The loader's lifting arm hangs on a single pin across the hull. I need that pin.

Datum is the hull's middle; everything is the same on both sides. The hull carries the pin from 245 to 275 mm in reamed 35 mm bores. The arm turns on it with greased bushes from 204 to 244 mm. An M8 bolt in 9 mm holes crosses the pin's axis at 255 mm and holds it still. The fitter must be able to push the pin in from one side of the machine, through all the bores, and to grease each bush from outside the hull with a gun that fits M6 nipples.

Each bush presses with up to 31 kN at its middle, forward and up, between 19° and 66° above level. The locking bolts point 60° above level. Mud and water are usual. One per loader, 120 a year.

The load sits 36 mm inside the middle of each support, so the pin bends: 31 kN × 36 mm = 1.1 kNm, or about 270 MPa in a 35 mm bar. That calls for 42CrMo4.

The pin has one diameter from end to end, or it would not pass through all the bores. Bright bar is faced, drilled and ground to 34.94 mm, which leaves 0.06 mm of play in the hull. It is 556 mm long and stands 3 mm out of each wall.

The locking bolts' holes lie inside the supports, where the bending has mostly died away. A grease way runs in from each end, 10 mm off centre, so that it passes the bolt hole with 3 mm of steel between them. It comes out at the middle of the bush, square to the bolts, forward and 30° below level. That is away from the loaded side, so the bush isn't pressed shut over it, and the bending stress there is at most two thirds of its peak. The bolts would also go through with the pin half a turn round, and the grease would then come out as little as 49° from the middle of the loaded side. So the fitter must turn the pin until the nipples sit forward of its axis.

CAD program (build123d, mm):

```python
"""Pivot pin. The origin is the hull's middle, with z along the pin to the left.

x lies along the locking bolts, forward and 60° above level; y points forward and 30° below level.
"""

from build123d import *

SIDES = (-1, 1)
CLEAR = {3: 3.4, 4: 4.5, 5: 5.5, 6: 6.6, 8: 9, 10: 11, 12: 13.5, 16: 17.5}  # clearance holes, ISO 273 medium
HULL_Y = 275
WALL = 10
INSIDE_Y = HULL_Y - WALL
PIVOT_D = 35
PIN_PLAY = 0.06
BOSS_L = 20
BUSH_L = 40
PIVOT_HALF = INSIDE_Y - BOSS_L - 1
GREASE_D = 4


def outline(corners):
    """A face through corners (x, y) or (x, y, radius)."""
    with BuildSketch() as face:
        Polygon(*[c[:2] for c in corners], align=None)
        for x, y, radius in (c for c in corners if len(c) > 2):
            fillet(face.vertices().sort_by_distance((x, y, 0))[0], radius)
    return face.sketch


def half(profile):
    """The half section (radius, z) of a round piece."""
    return Plane.XZ * outline(profile)


def both_ends(profile):
    """A half section that is alike at both ends, from its upper half."""
    return [*profile, *[(r, -z, *rest) for r, z, *rest in profile[::-1]]]


def along(at, axis, x_dir=None):
    return Plane(at, x_dir=x_dir, z_dir=axis).location


NIPPLE_THREAD = 9
PIVOT_END, PIVOT_GREASE, PIVOT_LOCK = HULL_Y + 3, PIVOT_HALF - BUSH_L / 2, INSIDE_Y - BOSS_L / 2
PIVOT_R = (PIVOT_D - PIN_PLAY) / 2
PIVOT_PIN = both_ends([(PIVOT_R, PIVOT_END - 2), (PIVOT_R - 1.5, PIVOT_END), (0, PIVOT_END)])
GREASE_OFFSET, PIVOT_GREASE_WAY = 10, PIVOT_END - PIVOT_GREASE + 4  # the grease way passes beside the locking bolt

with BuildPart() as p:
    revolve(half(PIVOT_PIN))
    for s in SIDES:
        with Locations(along((0, GREASE_OFFSET, s * PIVOT_END), (0, 0, s))):
            Hole(3, NIPPLE_THREAD)
            Hole(2.5, PIVOT_GREASE_WAY)
        with Locations(along((0, PIVOT_R, s * PIVOT_GREASE), (0, 1, 0))):
            Hole(GREASE_D / 2, PIVOT_R - GREASE_OFFSET)
        with Locations(along((0, 0, s * PIVOT_LOCK), (1, 0, 0))):
            Cylinder(CLEAR[8] / 2, PIVOT_D + 2, mode=Mode.SUBTRACT)

result = p.part
```
